- Outer cover at the back of a toy robot's right track pod. It also holds the outer end of the drive wheel's pin.
- Datum: wheel axis and the pod's middle plane; (forward, up), then outward, in mm.
- Pin: 2 mm steel, ending at 10.5. Wheel hub ends at 7.8; tyre radius 18.3, out to 7.3.
- Pod body: meets the cover in the middle plane with a half dome of radius 30 about (−11.5, 9), cut off at 3.5 forward and 6 up. It has 2.3 mm screw holes at (−21.5, 30.3) and (−19, 12.5), reached from inside.
- Side plate: from 9.5 to 12.5, cut away over the half dome, with a 31.9 mm hole about (−8.5, 10).
- Trim piece: 2.4 mm pegs at (−30.5, 19) and (−4, 31).
- Load: 36 N up at the pin when a child leans on the robot.
- Room outward: 15.5 mm, as the robot is 134 mm wide.

Two shapes meet here: a dome that continues the pod body's, and a round hub that reaches forward over the wheel's pin. One black ABS moulding makes both, so the pin's seat needs no bracket.

The dome keeps the 30 mm radius and rises 12.4 mm, with 1.5 mm walls. The hub is 31.6 mm across in the plate's 31.9 mm hole and ends 15.5 mm out. Where it passes under the plate, a flange 1.2 mm thick and 1.5 mm wide lies 0.1 mm behind it, so the plate helps to hold the cover. The flange clears the tyre by 0.9 mm.

A 4.4 mm boss holds the pin in a 2.05 mm hole. It starts 0.3 mm from the wheel's hub. Over 1.9 mm of full contact, 36 N gives 9.5 MPa.

Two more bosses take thread-forming screws from inside, so none show. The trim's pegs get 2.5 mm holes. In the mould, a core rises under the hub.

CAD program (build123d, mm):

```python
"""Right dome.

x is forward, y up and z outward from the pod's middle plane. The origin lies 2.5 forward of the wheel's axis and 18 below it.
"""

import math
from functools import cache
from build123d import *

DRAFT = 0.8
SHUT_OFF = 3  # the lean of an edge along which the mould's halves close on each other
THIN = 1.5  # wall thickness
ROOT, RIB_ROOT = 0.7, 0.35  # radii of inside corners: between walls, and at ribs and seats
PLAY = 0.15  # between mouldings that only lie side by side
GLUE = 0.1  # on the diameter of a glued peg
PILOT = 1.6
BOSS = 4.4
SEATED = 2.05
PEG = 2.4
POD_X = -2.5
TREAD_HALF = 9.5
TREAD_SUNK = 1.2
TRACK = [(POD_X - 46.8, 4.6, 7.5), (POD_X + 46.8, 4.6, 7.5), (POD_X + 19.9, 46, 10), (POD_X - 19.9, 46, 10)]
DOME, DOME_R, DOME_TOP, DOME_FRONT, DOME_FOOT = (-14, 27), 30, 12.4, 1, 24
HUB, HUB_D, HUB_CAP_D, HUB_TOP = (-11, 28), 31.6, 20.6, 15.5
FENDER_PEGS = [(-33, 37), (-6.5, 49)]
DOME_SCREW = (-24, 48.3)
HUB_SCREW = (-21.5, 30.5)  # with the dome's screw it fixes the outer seat of the wheel's pin
WHEEL = (POD_X, 18)
WHEEL_HUB_END = 7.8


def span(x0, x1, y0, y1, radius=0):
    return [(x0, y0, radius), (x1, y0, radius), (x1, y1, radius), (x0, y1, radius)]


def lean(height, draft=DRAFT):
    return abs(height) * math.tan(math.radians(draft))


def outline(corners, z=0, inset=0):
    """The lines and arcs of an outline at the level z, moved inward by inset."""
    points = [Vector(c[0], c[1], z) for c in corners]
    hand = math.copysign(1, sum(points[i - 1].cross(p).Z for i, p in enumerate(points)))
    bends = []
    for i, p in enumerate(points):
        come, go = (p - points[i - 1]).normalized(), (points[(i + 1) % len(points)] - p).normalized()
        p += Vector(-come.Y - go.Y, come.X + go.X) * (hand * inset / (1 + come.dot(go)))
        if len(corners[i]) < 3 or not corners[i][2]:
            bends.append([p])
            continue
        radius = max(corners[i][2] - inset * math.copysign(1, hand * come.cross(go).Z), 0.2)
        half = math.acos(come.dot(go)) / 2
        bends.append([p - come * radius * math.tan(half), p + (go - come).normalized() * radius * (1 / math.cos(half) - 1), p + go * radius * math.tan(half)])
    edges = []
    for i, bend in enumerate(bends):
        edges.append(Edge.make_line(bends[i - 1][-1], bend[0]))
        if len(bend) == 3:
            edges.append(Edge.make_three_point_arc(*bend))
    return edges


def flank(a, b):
    """The plane, cone or ruled face between two edges."""
    if a.geom_type == GeomType.LINE and abs((a @ 1 - a @ 0).cross(b @ 0 - a @ 0).dot(b @ 1 - a @ 0)) < 1e-6:
        return Face(Wire.make_polygon([a @ 0, a @ 1, b @ 1, b @ 0]))
    if a.geom_type == GeomType.CIRCLE and (a.arc_center - b.arc_center).cross(Vector(0, 0, 1)).length < 1e-6:
        return Face.revolve(Edge.make_line(a @ 0, b @ 0), math.degrees(a.length / a.radius), Axis(a.arc_center, (a % 0).cross(a % 0.1)))
    return Face.make_surface_from_curves(a, b)


def skin(rings):
    """A solid through rings of matching edges."""
    sides = [flank(a, b) for low, high in zip(rings, rings[1:]) for a, b in zip(low, high)]
    return Solid(Shell([Face(Wire(rings[0])), *sides, Face(Wire(rings[-1]))]))


def stack(corners, *levels):
    """One outline at several levels (z, inset)."""
    return skin([outline(corners, z, inset) for z, inset in levels])


def prism(corners, z0, z1, inset=0, draft=DRAFT):
    """An extrusion that narrows from z0 toward z1."""
    return stack(corners, (z0, inset), (z1, inset + lean(z1 - z0, draft)))


def turned(profile, at=(0, 0)):
    """A profile of corners (radius, z[, fillet]) revolved about the upright through at."""
    return Solid.revolve(Plane.XZ * Face(Wire(outline(profile))), 360, Axis.Z).rotate(Axis.Z, 37).translate(Vector(*at))


def post(at, d, z0, z1, draft=0.6):
    """A round pin of diameter d at z0 that narrows toward z1."""
    return turned([(0, z0), (d / 2, z0), (d / 2 - lean(z1 - z0, draft), z1), (0, z1)], at)


def boss(at, tip, root, d=BOSS):
    """A post of diameter d at its tip."""
    return post(at, d, tip, root, -0.6)


def hole(at, d, z0, z1):
    return post(at, d, z0, z1, 0)


def pilot(at, mouth, end, d=PILOT):
    """A hole with its lead-in: drafted for a screw, straight for a pin."""
    narrower = lean(end - mouth, 0.6) if d == PILOT else 0
    return turned([(0, mouth), (d / 2 + 0.3, mouth), (d / 2, mouth + math.copysign(0.3, end - mouth)), (d / 2 - narrower, end), (0, end)], at)


def cut(*tools):
    for tool in tools:
        add(tool, mode=Mode.SUBTRACT)


def join(*pieces):
    for piece in pieces:
        add(piece)


def whole(shapes):
    """What a boolean leaves, as one shape."""
    return Compound(shapes.solids())


DOME_SECTOR = span(-60, DOME_FRONT, DOME_FOOT, 70)


def dome(depth):
    top = DOME_TOP - depth
    return turned([(0, -1), (DOME_R - depth, -1), (DOME_R - 0.2 - depth, 5.3 - 0.36 * depth, 12 - depth), (22.3 - 0.48 * depth, top, 10.5 - depth), (0, top)], DOME)


def dome_room():
    """The hollow of a dome, rounded where it meets the two end walls."""
    room = (dome(THIN) & prism(DOME_SECTOR, -0.5, 14, THIN)).solid()
    return room.fillet(ROOT, [edge for end in room.faces().filter_by(GeomType.PLANE) if abs(end.normal_at().Z) < 0.5 for edge in end.edges() if edge.center().Z > -0.4])


def under_hub():
    return prism(TRACK, TREAD_HALF - 1.3, -1, TREAD_SUNK + THIN + PLAY, -SHUT_OFF)


def peg_holes():
    return [hole(at, PEG + GLUE, 6, 14) for at in FENDER_PEGS]


@cache
def make_right_dome():
    r, flange = HUB_D / 2, TREAD_HALF - 1.3
    with BuildPart() as cover:
        add(whole(dome(0) & prism(DOME_SECTOR, 0, 14)))
        add(turned([(0, flange), (r + 1.5, flange), (r + 1.5, TREAD_HALF - 0.1), (r, TREAD_HALF - 0.1, RIB_ROOT), (r - 0.06, 13.2, 0.7), (HUB_CAP_D / 2 + 0.2, 14.1), (HUB_CAP_D / 2, HUB_TOP, 0.6), (0, HUB_TOP)], HUB))
        cut(dome_room(), under_hub())
        cut(turned([(0, 8), (r - THIN, 8), (r - THIN - 0.06, 11.8, ROOT), (HUB_CAP_D / 2 - 1.2, 12.7), (HUB_CAP_D / 2 - 1.4, HUB_TOP - THIN, ROOT), (0, HUB_TOP - THIN)], HUB))
        join(whole(boss(DOME_SCREW, 0, 13) & dome(0.7)), boss(HUB_SCREW, 0, 13.2), boss(WHEEL, WHEEL_HUB_END + 0.3, 12.5))
        cut(pilot(DOME_SCREW, 0, 7.5), pilot(HUB_SCREW, 0, 10.5), pilot(WHEEL, WHEEL_HUB_END + 0.3, 10.7, SEATED), *peg_holes())
    return cover.part


result = make_right_dome()
```
